Damp and dirt could enter a vacuum pump's control panel round its keys and lamps. This part covers the panel's flat face and keeps them out, while keys still work and lamps still show.

Sizes in mm, x right and y up from the middle of the window's lower edge:

- The window in front of the panel is 150 wide and 47 high.
- Five soft keys lie flush in 12 mm holes, at (−24.5, 12.5) and along y 34.5 from x −24.5 to 20.5. They are pressed in by 0.5.
- Eight lamps lie behind the face along y 24, from x −39.5 to 65.5.
- A mains inlet enters from the front at (−60, 29.5): body 27 high, claws 21.4 across, flange 24 × 30.4.
- USB body: 12 × 11 at (12.5, 12.5).
- D-sub shell: 25.4 × 8 at (49, 13.3), with M3 jack screws 33.3 apart.
- Indoors, 10 to 40 °C. 4,000 pieces a year.

A single sheet without holes over keys and lamps does the sealing. It has to be clear, and thin enough to give under a finger, so I use self-adhesive polyester film, 0.2 mm thick. Pressed 0.5 mm into a 12 mm hole, it stretches by roughly 8/3 × (0.5 / 12)² = 0.5%.

Die-cutting makes the outline and all openings in one stroke. The sheet is 149 × 46 mm, which leaves 0.5 mm at the left and right of the window.

Only the mains inlet, the two sockets and the jack screws pass through. The mains opening is 21.6 mm wide, so the inlet's 21.4 mm claws go in without tearing the film, and the 24 mm flange then hides the edge. The USB and D-sub openings are 12.6 × 11.6 mm and 26.5 × 10 mm, and the jack screws get 3.2 mm holes.

The part in FreeCAD (millimetres):

```python
"""Overlay. A clear film that seals the keys and lamps."""

import FreeCAD as App
import Part
from FreeCAD import Vector

WINDOW_X = -122
WINDOW_W = 150
TRAY_Z = 17
PANEL_H = 46.5
MAINS = (-182, 46.5)
USB = (-109.5, 29.5)
DSUB = (-73, 30.3)
JACK_PITCH = 33.3
JACKS = [(DSUB[0] + side * JACK_PITCH / 2, DSUB[1]) for side in (-1, 1)]
OVERLAY_T = 0.2
OPENINGS, JACK_D = [(MAINS, 20, 27.5), (USB, 12.6, 11.6), (DSUB, 26.5, 10)], 3.2
OVERLAY, OVERLAY_OPENINGS = (WINDOW_W - 1, PANEL_H - 0.5), [(MAINS, 21.6, 27.5), *OPENINGS[1:]]  # the film clears the inlet's claws
PANEL_AT = Vector(WINDOW_X, TRAY_Z, 0)


def rounded_plate(at, width, height, radius, thickness):
    """A plate centred on a point in XY, with rounded corners."""
    plate = Part.makeBox(width, height, thickness, Vector(at[0] - width / 2, at[1] - height / 2, 0))
    corners = [e for e in plate.Edges if abs(e.CenterOfMass.z - thickness / 2) < 1e-6]
    return plate.makeFillet(radius, corners)


def panel(width, height, openings, thickness):
    plate = rounded_plate((WINDOW_X, TRAY_Z + PANEL_H / 2), width, height, 1, thickness)
    holes = [rounded_plate(at, w, h, 0.5, thickness) for at, w, h in openings]
    holes += [Part.makeCylinder(JACK_D / 2, thickness, Vector(x, y, 0)) for x, y in JACKS]
    return plate.cut(holes)


film = panel(*OVERLAY, OVERLAY_OPENINGS, OVERLAY_T)

# laid out among its neighbours, then moved to its own origin
result = film.translated(PANEL_AT * -1)
Part.show(result)
```
